This part joins a robot's upper-arm tube to the neck of a joint housing, and it passes up to 450 N m of bending. Taking the neck's face as zero, the neck has a Ø112 mm bore 4.5 deep, twelve M5 threads on a 125 mm circle and a 4 mm dowel hole on the same circle, midway between two threads. The tube starts 8 mm out from that face, with an outside of Ø110, a bore of Ø102 for its first 33 mm and a 4 mm cross hole 12 mm from its end, in line with the dowel. A cover with a Ø139.6 bore slides over the joint, and wires run through the middle. The maker needs 1,000 a year.

The joint needs a screwed face on one side and a long grip on the tube on the other. I turn both from 6061 hollow bar in one piece, then drill it.

A spigot Ø111.9 × 3 centres it in the neck. The flange is Ø139 × 8, inside the cover. At 450 N m the most loaded screw sees 2 × 450 / (12 × 0.0625) = 1,200 N, which is light for an M5.

The tube is bonded over a lap Ø101.85 × 32, with 0.075 mm of glue all round. Bending puts 450,000 / (π × 51² × 32) = 1.7 MPa of shear into the glue at worst. A radial dowel hole 20 mm from the neck face clocks the tube and secures the bond.

The bore is Ø92 for the wires, which leaves a lap wall of 4.9 mm. Its ends are chamfered 1 mm to spare their insulation.

The model, in FreeCAD:

```python
"""Tube flange."""

import FreeCAD as App
import Part
from FreeCAD import Vector
from math import cos, radians, sin

PILOT = 3  # height of a centring spigot
PILOT_PLAY = 0.1  # of a link's pilot, beside its dowel or screws
PRESS = 0.02  # interference of a dowel in a through hole
EPOXY = 0.15  # play of a bonded tube end
LEAD = 0.5  # lead-in chamfer
EDGE = 0.3  # broken edge
CLEAR = {2.5: 2.9, 3: 3.4, 4: 4.5, 5: 5.5, 6: 6.6, 8: 9}

# Output flange and wire tube
pilot_d = 112
bolt_r, bolts, bolt_m = 62.5, 12, 5
dowel_d = 4

TUBE_SEAT = 102
TUBE_FLANGE_D, TUBE_FLANGE_BORE, TUBE_FLANGE_T, TUBE_LAP = 139, 92, 8, 32
PIN_INSET = 12  # from a tube's end to the dowel that clocks and secures its bonded lap


def polar(r, angle):
    return r * cos(radians(angle)), r * sin(radians(angle))


def around(r, angles):
    return [polar(r, angle) for angle in angles]


def evenly(count, start=0):
    return [start + 360 * k / count for k in range(count)]


def half_section(*corners):
    """The face of a round piece from corners (diameter, z) or (diameter, z, chamfer)."""
    points = [Vector(d / 2, 0, z) for d, z, *_ in corners]
    outline = []
    for k, corner in enumerate(corners):
        point = points[k]
        if len(corner) == 3:
            for neighbour in (points[k - 1], points[(k + 1) % len(points)]):
                outline.append(point + (neighbour - point).normalize() * corner[2])
        else:
            outline.append(point)
    return Part.Face(Part.makePolygon(outline + outline[:1]))


def link_spots():
    return around(bolt_r, evenly(bolts, 180 / bolts))


def link_holes(depth):
    screw_holes = [Part.makeCylinder(CLEAR[bolt_m] / 2, depth, Vector(x, y, 0)) for x, y in link_spots()]
    dowel_hole = Part.makeCylinder((dowel_d - PRESS) / 2, depth, Vector(bolt_r, 0, 0))
    return [*screw_holes, dowel_hole]


def lap_pin_holes(d, outside, bore, *heights):
    """Holes through one wall of a bonded lap."""
    depth = (outside - bore) / 2 + LEAD
    return [Part.makeCylinder(d / 2, depth, Vector(outside / 2, 0, z), Vector(-1, 0, 0)) for z in heights]


def tube_flange_holes():
    return [*link_holes(TUBE_FLANGE_T),
            *lap_pin_holes(dowel_d - PRESS, TUBE_SEAT, TUBE_FLANGE_BORE, TUBE_FLANGE_T + PIN_INSET)]


end, bore = TUBE_FLANGE_T + TUBE_LAP, TUBE_FLANGE_BORE
section = half_section((bore, -PILOT, 1), (pilot_d - PILOT_PLAY, -PILOT, LEAD), (pilot_d - PILOT_PLAY, 0), (TUBE_FLANGE_D, 0, EDGE),
                       (TUBE_FLANGE_D, TUBE_FLANGE_T, 1), (TUBE_SEAT - EPOXY, TUBE_FLANGE_T), (TUBE_SEAT - EPOXY, end, 1),
                       (bore, end, 1))
flange = section.revolve(Vector(0, 0, 0), Vector(0, 0, 1), 360)
for hole in tube_flange_holes():
    flange = flange.cut(hole)

result = flange
Part.show(result)
```
